Two aluminium tubes meet end to end in the longest link of a robot's torso, and something inside them has to join them.

Both tubes are 119 mm outside and 109 mm inside. Measured from the seam, each has eight countersunk holes for M4 x 10 screws, 9 mm away and evenly spaced, in line across the seam. The bores are round for at least 100 mm. Three leads of 3.2 mm run through the middle and must not touch a screw's tip.

The joint sees up to 484 N m in bending, in both directions. It is taken apart for service. Outside, nothing may show but the seam and the screws. Three are needed a year.

A plain ring does this, turned from 7075 tube: 36 mm long, so that 18 mm enters each side and the screws sit in the middle of each half. Its outside is 108.86 mm. The 0.14 mm of play lets it slide in by hand and still lines up the tubes.

The screws set the wall. If they alone carry the bending, the worst one takes 4M/nD = 4 x 484,000 / (8 x 109) = 2,220 N. Over the 8.8 mm² of an M4 that is 253 MPa in shear, which a property class 8.8 screw bears.

A 6.5 mm wall gives the threads room. The screw's tip ends about 1.3 mm inside it, so nothing sticks out toward the leads. The bore stays at 96 mm, and 0.8 mm chamfers help the ring into the tubes.

The part in CadQuery (millimetres):

```python
"""Lower sleeve."""

import cadquery as cq

TUBE = 119
TUBE_WALL = 5
BOLTS = 8
SLEEVE_L, SLEEVE_WALL, SLEEVE_PLAY, TUBE_SCREW_Z = 18, 6.5, 0.14, 9
TUBE_SCREW = 4

tube_bore = TUBE - 2 * TUBE_WALL
d = tube_bore - SLEEVE_PLAY

sleeve = (
    cq.Workplane("XY")
    .circle(d / 2)
    .circle(d / 2 - SLEEVE_WALL)
    .extrude(SLEEVE_L, both=True)
    .faces("|Z")
    .edges()
    .chamfer(0.8)
)

# Each drill crosses the whole sleeve and makes two opposite holes
drills = (
    cq.Workplane("YZ")
    .pushPoints([(0, -TUBE_SCREW_Z), (0, TUBE_SCREW_Z)])
    .circle(TUBE_SCREW / 2)
    .extrude(tube_bore / 2, both=True)
)
for k in range(BOLTS // 2):
    sleeve = sleeve.cut(drills.rotate((0, 0, 0), (0, 0, 1), 360 * k / BOLTS))

result = sleeve
```
